Design the input piece that turns a motor's rotation into the travelling oval of a small strain wave gear. It sits inside a thin flexible ball bearing and must lift the gear teeth by 0.27 mm at two opposite places.

The bearing is sold round: 25 mm bore, 6 mm wide, 0.02 mm of internal play on each side, and its outside sits 0.01 mm tight in the toothed sleeve. With the bearing's motor-side face as datum, the bearing goes on from the other side and must stop at 0. The sleeve's bore is 34.5 mm. Keep within 3 mm on the motor side.

The motor's hub is fixed by four M3 screws on an 18 mm circle, 45° from the oval's long axis, and a central way of 10 mm must stay open. Output torque peaks at 19 N m at 61:1, so the input sees about 0.3 N m plus losses, at up to 8,500 rpm. It runs in grease. 10,000 are needed a year.

The torque is tiny; the shape is what counts. The oval's wave is 0.28 mm: the 0.27 mm lift, plus 0.02 for the bearing's play, less 0.01 that the two tight fits give back. I make the cam 0.01 mm tight in the bearing's bore. The axes come to 25.57 and 24.45 mm.

It is turned round from 42CrMo4 first, then the oval is milled. We can't grind ovals, and nothing runs on this surface, so a finish-milled, measured and graded cam will do. The steel is tempered before cutting, so the oval isn't distorted afterwards.

A 1.5 mm collar, 28 mm across, stops the bearing at the datum. The other end has a 0.88 mm chamfer on the blank, enough to start the oval inside a round bore. The centre is bored to 11 mm, and the four M3 threads go right through, with about 2 mm of metal on each side.

The model, in CadQuery:

```python
"""Flat 14 cam. The bearing's motor-side face, the brief's 0, lies at z = 9 here, and the motor side is below it."""

import cadquery as cq

BALL_PLAY = 0.02  # in a flexible bearing as it is sold; the fits on both its rings take up half of that play or more
SNUG = 0.01
FINE = 0.3
END_THREAD = 3

# Flexspline: module, lift over the balls in modules, and bore. Flexible bearing: bore, fit and width
m, lift, bore = 0.3, 0.9, 34.5
cam_d, press, width = 25, 0.01, 6
wave = lift * m + BALL_PLAY - (press + SNUG) / 2  # the cam's: the bearing's play takes from the lift, and its two fits add to it

top = 15.5
cam_bore = 11
cam_threads_d, cam_threads_count, cam_threads_start = 18, 4, 45

CAM_SINK = 0.5  # the wave generator's face lies this far inside the flexspline's mouth
CAM_SHOULDER, CAM_LEDGE = 1.5, 1.2  # the collar that the flexible bearing is pressed against: thickness, and height over the cam's long axis

# Lower and upper face of the flexible bearing.
low = top - CAM_SINK - width
high = low + width

shoulder_r = cam_d / 2 + wave + CAM_LEDGE
lead_in = wave + 2 * FINE  # The blank's chamfer, which stays on the oval's lobes and starts inside the round bearing's bore.

# What the mill takes off the round blank to leave the oval.
# Nothing runs on the cam, and the shop grinds no ovals: it is finish-milled in tempered steel, then measured and graded
r = (cam_d + press) / 2
cam_stock = (
    cq.Workplane("XY", origin=(0, 0, low))
    .circle(bore / 2)
    .ellipse(r + wave, r - wave)  # long on x by the wave's height, short on y
    .extrude(high - low)
)

bore_r, blank_r, foot = cam_bore / 2, cam_d / 2 + wave + FINE, low - CAM_SHOULDER
cam = (
    cq.Workplane("XZ")
    .polyline([
        (bore_r + FINE, foot),
        (shoulder_r - FINE, foot),
        (shoulder_r, foot + FINE),
        (shoulder_r, low),
        (blank_r, low),
        (blank_r, high - lead_in),
        (blank_r - lead_in, high),
        (bore_r + FINE, high),
        (bore_r, high - FINE),
        (bore_r, foot + FINE),
    ])
    .close()
    .revolve(360, (0, 0, 0), (0, 1, 0))
    .cut(cam_stock)
)

result = (
    cam.faces(">Z")
    .workplane(origin=(0, 0, 0))
    .polarArray(cam_threads_d / 2, cam_threads_start, 360, cam_threads_count)
    .hole(END_THREAD)
)
```
